Two of these reach forward from a robot's body and carry the pivot of a tilting frame; each gets up to 400 N down and 280 N forward. Measured forward from the body's recessed wall, whose foot has a 4 mm radius, each lies on a ledge from 0 to 125 mm and against a side panel with M6 screws at 25 and 105 mm, 15 mm above the ledge. At 230 mm a post with an M8 thread in its end meets it from below, level with the ledge, and a pivot block 71 mm long stands on top, 30 mm above the ledge, on M6 screws at 202 and 258 mm; its pivot lies 19 mm above its foot. Six are needed a year, and small fittings may be added later.

The pivot block must stand 30 mm above the ledge, and everything else is held by M6 screws on the sides and top. Slotted 30 × 30 profile in 6063-T6 fits both: its slots take nuts anywhere, so the only machining is one hole, and later fittings need none.

It is sawn to 270 mm. It starts 5 mm off the wall, clear of the 4 mm radius, and ends at 275 mm, beyond the block's foot at 265.5.

The post's screw sits right under the pivot block, so its head has to vanish: a 14 mm counterbore goes 9 mm down to the slot's floor, and an M8 head is 8 mm high. If the arm alone carried the pivot, 400 N at 105 mm from the ledge's edge would make 42 N m, and 280 N forward, 34 mm above the arm's middle, another 9.5 N m. On a section modulus of about 2.4 cm³ these 51.5 N m are about 22 MPa, so the post is a reserve.

The model, in CadQuery:

```python
"""Upper arm. Its front end, 275 mm from the wall, lies on z = 0; z runs back toward the wall, and +x is up."""

import cadquery as cq

CORE = {3: 2.5, 4: 3.3, 5: 4.2, 6: 5, 8: 6.8, 10: 8.5, 14.5: 14}
CLEAR = {3: 3.4, 4: 4.5, 5: 5.5, 6: 6.6, 8: 9}
BAR, SLOT, LIP, SLOT_DEEP, SLOT_ROOM, SLOT_WEB, BAR_EDGE = 30, 8.2, 2.1, 9, 16.5, 1.6, 2
HALF = BAR / 2
SINK = {6: 11, 8: 14}  # counterbores, down to the slot's floor
BULKHEAD_Y = -230  # recess for the laboratory
POST_Y = -460
ARM_END = -505

length = BULKHEAD_Y - 5 - ARM_END
sinks = [(POST_Y - ARM_END, 8)]

member = (
    cq.Workplane("XY")
    .rect(BAR, BAR)
    .extrude(length)
    .edges("|Z")
    .fillet(BAR_EDGE)
    .faces(">Z")
    .workplane(origin=(0, 0, length))
    .hole(CORE[8])
)

# One slot, on the +y side, repeated on all four sides
room, top = SLOT_ROOM / 2, HALF - LIP
floor = HALF - SLOT_DEEP
half = [(SLOT / 2, HALF), (SLOT / 2, top), (room, top), (room, room + SLOT_WEB), (floor - SLOT_WEB, floor)]
slot = (
    cq.Workplane("XY")
    .polyline(half + [(-x, y) for x, y in half[::-1]])
    .close()
    .extrude(length)
)
for angle in (0, 90, 180, 270):
    member = member.cut(slot.rotate((0, 0, 0), (0, 0, 1), angle))

for z, size in sinks:
    member = (
        member.copyWorkplane(cq.Workplane("YZ", origin=(HALF, 0, 0)))
        .pushPoints([(0, z)])
        .cboreHole(CLEAR[size], SINK[size], SLOT_DEEP)
    )

result = member
```
